A sheathed cable, 4.6 mm in diameter, lies flat on a circuit board and is soldered a few millimetres further on. It comes from a robot joint that swings ±80° again and again. Hold it down so that none of this flexing reaches the solder.

Take the board's face as z = 0 and the cable's line as x. Two M3 posts stand under the board at y = ±8; the screws have 5.7 mm heads. The sheath is soft polyurethane and must not be cut or crushed. The place is dry and dusty. We need 140 a year, and tooling is not paid for below 1,000.

The cable must be squeezed by a known amount, however hard the screws are turned. So this is a saddle whose feet seat on the board: the channel is 4.6 mm wide but only 4.2 mm high, which presses the sheath by 0.4 mm as drawn. The print and the cable's diameter can each be out by about 0.2 mm, so the true squeeze may be anything from none, which leaves the cable loose, to 0.8 mm. Measure both before fitting, and use only a grip whose channel is 0.2 to 0.6 mm lower than the cable is thick.

PA12 powder printing suits 140 a year and gives a face kind to polyurethane. Both mouths of the channel have 0.5 mm chamfers, so the sheath doesn't bend over a sharp edge.

The feet are 3 mm thick and the whole is 23 × 7 mm, with 3.4 mm holes at y = ±8. The hump is 9 mm wide, which leaves 0.65 mm beside each screw head. Its top stands at 5.8 mm, so 1.6 mm of nylon spans the cable.

CAD program (CadQuery, mm):

```python
"""Trunk grip. Its feet seat on the link board with the sheath squeezed under it, which keeps the joint's flexing away from the solder."""

import cadquery as cq

BOLTS, M3_CLEAR = 16, 3.4
TRUNK_D = 4.6
GRIP, GRIP_HUMP, GRIP_SQUEEZE = (7, 23, 3), (9, 5.8), 0.4  # saddle that presses the sheath onto the link board
UP = (True, True, False)
BOLT_SPOTS = [(x * BOLTS / 2, y * BOLTS / 2) for x in (-1, 1) for y in (-1, 1)]
GRIP_SPOTS = BOLT_SPOTS[:2]

hump = cq.Workplane("XY").box(GRIP[0], *GRIP_HUMP, centered=UP)
trunk = (
    cq.Workplane("YZ")
    .slot2D(2 * (TRUNK_D - GRIP_SQUEEZE), TRUNK_D, 90)
    .extrude(GRIP[0], both=True)
)
holes = (
    cq.Workplane("XY")
    .pushPoints([(0, y) for _, y in GRIP_SPOTS])
    .circle(M3_CLEAR / 2)
    .extrude(GRIP[2])
)

grip = (
    cq.Workplane("XY")
    .box(*GRIP, centered=UP)
    .edges("|Z")
    .fillet(2)
    .union(hump)
    .faces(">Z")
    .edges("|X")
    .fillet(2)
    .cut(trunk)
    .edges()
    .filter(
        lambda e: abs(e.Center().x) > GRIP[0] / 2 - 0.01
        and abs(e.Center().y) < TRUNK_D / 2 + 0.01
        and 0.01 < e.Center().z < TRUNK_D
    )
    .chamfer(0.5)
    .cut(holes)
)

result = grip
```
